- Job: closes the output side of a robot's joint drive and carries the next link. Datum: the link's seating face, z = 0, on the drive's axis.
- Link: pilot bore 26 mm, at least 3 mm deep; eight M5 on a 38 mm circle, from 22.5°.
- Bearing: inner ring 50 mm bore, 13 mm wide, front face at z = -3.5. It must be clamped axially.
- Output gear: hub face at z = -6.5, threaded for the eight M5 and for two M3 at 0° and 180° on the same circle. The M3 hold the drive together before a link is fitted.
- Six 5 mm hardened dowels, on the same circle at 45°, 90°, 135°, 225°, 270° and 315°, run from gear to link with up to 360 N m.
- A lip seal runs on 60 mm diameter, between z = 0 and -3.5.
- A cable liner of 19.7 mm passes through the middle.
- 450 a year.

Everything here is round and must run true to the bearing, so the flange is turned from 7075-T6, then drilled and reamed.

A 60 mm disc, 3.5 mm thick, gives the seal its track and bears on the inner ring. Behind it a 50 mm spigot centres the flange in the bearing. It ends at z = -6.4, 0.1 mm short of the gear, so the screws clamp the ring and don't bottom on the hub. In front, a pilot of 25.96 mm stands 2 mm into the link.

Bare aluminium is too soft for the seal's track: a lip seal wants about 45 HRC, and grit under the lip would wear a groove that leaks. So the 60 mm rim gets a hard-anodised coat, 0.03 mm thick and polished to Ra 0.4, which comes close to that hardness. Half of the coat grows outward, so the rim is first turned to 59.97 mm. The rest is masked so that the fits stay.

The dowels take the torque straight from gear to link: 360 / (6 × 0.019) = 3.2 kN each. Their holes are 5.1 mm, so the flange slides over pins already pressed into the gear. Retaining compound, put on the pins as the flange is fitted, fills the 0.1 mm of play, so that the flange supports the pins between gear and link; dry, they would rock and bend there. The M5 holes are 5.5 mm. Between neighbouring M5 and dowel holes 2.1 mm of metal is left.

The two M3 heads seat 3.3 mm below the face, which keeps them clear of the link. The bore is 20 mm for the liner.

CAD program (build123d, mm):

```python
"""Leg output flange."""

import math
from types import SimpleNamespace
from build123d import *

CLEAR = {2: 2.4, 2.5: 2.9, 3: 3.4, 4: 4.5, 5: 5.5, 6: 6.6, 8: 9}  # ISO 273, medium
COUNTERBORE = {2: 4.4, 2.5: 5, 3: 6, 4: 7.5, 5: 9, 6: 11}
LEAD_IN = 0.4  # chamfer on bores, spigots and shaft ends
SLIP = 0.04  # play of a pilot or a bonded seat, off the shaft
DOWEL = (4, 12)
DOWEL_PLAY = 0.1  # retaining compound fills it
THICK = SimpleNamespace(core=3.2, hole=3, pads=(-3.5, 3.5, 10.5), tail=26, pins=(-3.6, 3.6, 12.5), plug=(15.6, 8.2, 14))  # 4 mm2; XT60 and JST GH. plug: wide, high, and long outside its socket
LEG = SimpleNamespace(
    name="Leg", d=107, waist=95, nose=86, nose_end=1, mount=10, cap=4, bore=90, back=61.5, web=1.5, length=90, dome=91, dome_round=12, band=(17, 10),
    mount_circle=98, mount_screw=5, mount_count=8, mount_length=16, mount_tap=11, out_circle=38, out_screw=5, out_count=8, keep_screw=3,
    dowel=5, dowel_long=20, dowel_out=5, bush=20, flange=60, seal=70, pilot=26, pilot_high=2, cross=(50, 80, 13), cross_at=3.5, cross_tight=0.05, cross_grams=(157, 113),
    module=1, teeth=(23, 22, 67), tooth=7.5, gear=72, gear_end=35, sun=16, ring_circle=81, ring_screw=4, ring_length=12, ring_dowel=DOWEL,
    ball=(20, 27, 4), tube=(10, 12), stack_at=40, stack=18, air_gap=68, magnet_bore=58, slots=18, lightening=14, phase_step=40, phase=2.5,
    motor="frameless torque motor 90 x 18, 20 poles, 9000 rpm at 57.6 V, 2.2 N m rated, 6.8 N m peak at 130 A", motor_torque=(2.2, 6.8), motor_grams=(410, 115),
    gear_grams=(150, 190, 200, 28), code=26, board=84, board_at=65.5, board_circle=76, board_screw=2.5, cover_screw=3, lead=THICK, socket=38, pad=(-23, 23, -30, -14))


def polar(radius, angle, centre=(0, 0)):
    return (centre[0] + radius * math.cos(math.radians(angle)), centre[1] + radius * math.sin(math.radians(angle)))


def circle_of(diameter, count, first=None):
    """Places on a bolt circle; unless told otherwise they straddle the X axis."""
    return [polar(diameter / 2, (180 / count if first is None else first) + 360 * k / count) for k in range(count)]


def outline(corners):
    """A face through corners (u, v); a third number rounds the corner, or chamfers it if it is negative."""
    points, ends, edges = [Vector(c[0], c[1]) for c in corners], [], []
    for k, corner in enumerate(corners):
        p, size = points[k], corner[2] if len(corner) > 2 else 0
        a, b = (points[k - 1] - p).normalized(), (points[(k + 1) % len(points)] - p).normalized()
        half = math.radians(a.get_angle(b)) / 2
        back = size / math.tan(half) if size > 0 else -size
        ends.append((p + a * back, p + b * back))
        if size > 0:
            edges.append(Edge.make_three_point_arc(ends[-1][0], p + (a + b).normalized() * size * (1 / math.sin(half) - 1), ends[-1][1]))
        elif size < 0:
            edges.append(Edge.make_line(*ends[-1]))
    edges += [Edge.make_line(ends[k - 1][1], ends[k][0]) for k in range(len(ends)) if (ends[k - 1][1] - ends[k][0]).length > 1e-6]
    face = Face(Wire(edges))
    return face if face.normal_at().Z > 0 else -face


def turn(corners, mode=Mode.ADD):
    """Revolves a profile (radius, z) about Z."""
    revolve(Plane.XZ * outline(corners), Axis.Z, mode=mode)


def slab(sketch, low, high, plane=Plane.XY, mode=Mode.ADD):
    """Extrudes a sketch, or a list of corners, from low to high above the plane."""
    sketch = outline(sketch) if isinstance(sketch, list) else sketch
    extrude(plane.offset(low) * sketch, high - low, dir=plane.z_dir, mode=mode)


def posts(places, diameter, low, high, plane=Plane.XY, mode=Mode.ADD):
    """Round bosses at places (u, v), from low to high above the plane."""
    with BuildSketch() as rounds:
        with Locations(*places):
            Circle(diameter / 2)
    slab(rounds.sketch, min(low, high), max(low, high), plane, mode)


def drill(places, diameter, low, high, plane=Plane.XY):
    posts(places, diameter, low, high, plane, Mode.SUBTRACT)


def counterbored(places, screw, far, head, mouth, plane=Plane.XY):
    """Screw holes: clearance from the far face to the head's seat, and room for the head from there to the mouth."""
    drill(places, CLEAR[screw], far, head, plane)
    drill(places, COUNTERBORE[screw], head, mouth, plane)


def out_holes(u):
    return circle_of(u.out_circle, u.out_count)


def dowel_holes(u):
    """The dowels carry the output's torque; they stand between its screws."""
    return [place for k, place in enumerate(circle_of(u.out_circle, u.out_count, 0)) if 2 * k % u.out_count]


def slip_hole(u):
    """A unit's dowels are pressed into one piece; the others are reamed to slide over them, so that any unit fits any link."""
    return u.dowel + DOWEL_PLAY


def keep_holes(u):
    """Two small screws that hold flange and output gear together until the link is bolted on."""
    return circle_of(u.out_circle, 2, 0)


def tube_start(u):
    """The output gear's face, inside the roller bearing."""
    return u.cross_at + 3


def keep_seat(u):
    return u.keep_screw + 0.3


u = LEG

# The rim, the lip seal's track, is drawn as coated: hard-anodised 0.03 thick and polished to Ra 0.4, with the rest masked
end, mouth = tube_start(u) - 0.1, u.bush / 2
with BuildPart() as part:
    turn([(mouth, u.pilot_high), (u.pilot / 2 - SLIP / 2, u.pilot_high, -LEAD_IN), (u.pilot / 2 - SLIP / 2, 0), (u.flange / 2, 0, -0.3), (u.flange / 2, -u.cross_at, -0.3),
          (u.cross[0] / 2, -u.cross_at), (u.cross[0] / 2, -end, -LEAD_IN), (mouth, -end)])
    drill(out_holes(u), CLEAR[u.out_screw], 0, -end)
    drill(dowel_holes(u), slip_hole(u), 0, -end)
    counterbored(keep_holes(u), u.keep_screw, -end, -keep_seat(u), 0)

result = part.part
```
